- Ends the shoulder's travel on a robot arm, both ways, by meeting the edges of a fixed cheek. A mirrored set on the arm's other side shares the load.
- Datum: shoulder axis; x along the upper arm, y up, z from the arm's middle.
- Cheek: lies from z = 33 to 41; both edges are straight and tangent to a 27.5 mm radius round the axis. At the ends of travel they face the arm with normals at +26.2° and -30.1° to x.
- A 1 mm rubber pad lies between block and cheek at each contact, about 28 mm along the edge from the tangent point.
- Arm: sheet plate with its outer face at z = 32.5, 3 thick, 40 high about y = -5, backed by a plastic core. M3 threads at (45, -19), (45, 9), (63.5, -5); tapping-screw holes in the core at (57, -17) and (57, 7).
- A trim piece begins at x = 72.
- Drive torque: 36 N m.

At full drive torque each block takes 36 / 0.028 / 2 = 640 N. Up to 580 N of that runs along the arm and goes through the three M3 screws in the sheet, about 190 N each; the two tapping screws pass the sheet with clearance into the plastic core and only help to clamp. The push across the arm and the twist go into a groove 40.2 mm wide that fits over the plate: its lips, 6.5 mm deep, hook over the top and bottom edges and on to the core.

The nose is a blunt wedge. Its two faces stand 28.5 mm from the axis, square to the given directions, so each meets its cheek edge flat with the pad between. The tip is rounded to 4 mm.

The body is 7 mm thick, enough to face the cheek's edge over the pad's width. Five screw heads are sunk 4 mm, which leaves 3 mm under them; M3 × 6 screws then just fill the sheet's thread.

It is milled from 6061: groove and outline first, then the counterbores in soft jaws. It ends at x = 68, clear of the trim.

The part in CadQuery (millimetres):

```python
"""Stop block left. It lies on the side of negative z: the brief's z values are distances from the arm's middle."""

import math
import cadquery as cq

LEFT = -1
SHOULDER = (20, 70)
J2_RANGE = (-35, 185)
CLEAR = {2: 2.4, 3: 3.4, 4: 4.5}
COUNTERBORE = {3: (6, 3.5), 4: (7.5, 4.5)}  # across, deep
CHEEK_R = 27.5
TABLE_L = 77
FOOT_H = 10
SHEET_T = 3.04
INSIDE = 29.5
BAR_H = 40
OUTSIDE = INSIDE + SHEET_T
UPPER_BAR_Y = -5
CORE_SCREW_X = 57
CORE_SCREW_Y = 12
STOP_T, STOP_X, STOP_H, STOP_LIP, STOP_SUNK, STOP_PAD = 7, 68, 50, 6.5, 4, (15, 6, 1)
STOP_SCREWS = [(45, -19), (45, 9), (63.5, -5)]


def polar(r, angle, centre=(0, 0)):
    return centre[0] + r * math.cos(math.radians(angle)), centre[1] + r * math.sin(math.radians(angle))


def cheek_normal(sign):
    """The direction in which the cheek's front (+1) or rear (-1) edge looks."""
    dx, dy = sign * TABLE_L / 2 - SHOULDER[0], FOOT_H - SHOULDER[1]
    return math.degrees(math.atan2(dy, dx) + sign * math.acos(CHEEK_R / math.hypot(dx, dy)))


def core_screws(x, y):
    return [(x, y - CORE_SCREW_Y), (x, y + CORE_SCREW_Y)]


STOP_CORE_SCREWS = core_screws(CORE_SCREW_X, UPPER_BAR_Y)


def stop_face(sign):
    """A stop block's face, as the direction of its normal: it meets the cheek's front (+1) or rear (-1) edge at that end of J2's range."""
    return cheek_normal(sign) - J2_RANGE[sign < 0]


STOP_REACH = CHEEK_R + STOP_PAD[2]


def stop_outline():
    (a, b), (c, d) = (polar(1, stop_face(sign)) for sign in (1, -1))
    low, high, det = UPPER_BAR_Y - STOP_H / 2, UPPER_BAR_Y + STOP_H / 2, a * d - b * c
    apex = (STOP_REACH * (d - b) / det, STOP_REACH * (a - c) / det)
    return [apex, ((STOP_REACH - b * low) / a, low), (STOP_X, low), (STOP_X, high), ((STOP_REACH - d * high) / c, high)]


side = LEFT

face, outer = side * OUTSIDE, side * (OUTSIDE + STOP_T)
groove = (
    cq.Workplane("XY", origin=(STOP_X, UPPER_BAR_Y, face))
    .rect(100, BAR_H + 0.2)
    .extrude(STOP_LIP)
)
screws = cq.Workplane("XY", origin=(0, 0, outer)).pushPoints(STOP_SCREWS + STOP_CORE_SCREWS)

block = (
    cq.Workplane("XY", origin=(0, 0, outer))
    .polyline(stop_outline())
    .close()
    .extrude(STOP_T + STOP_LIP)
    .edges("|Z and <X")
    .fillet(4)
    .cut(groove)
    .cut(screws.circle(CLEAR[3] / 2).extrude(STOP_T, combine=False))
    .cut(screws.circle(COUNTERBORE[3][0] / 2).extrude(STOP_SUNK, combine=False))
)

result = block
```
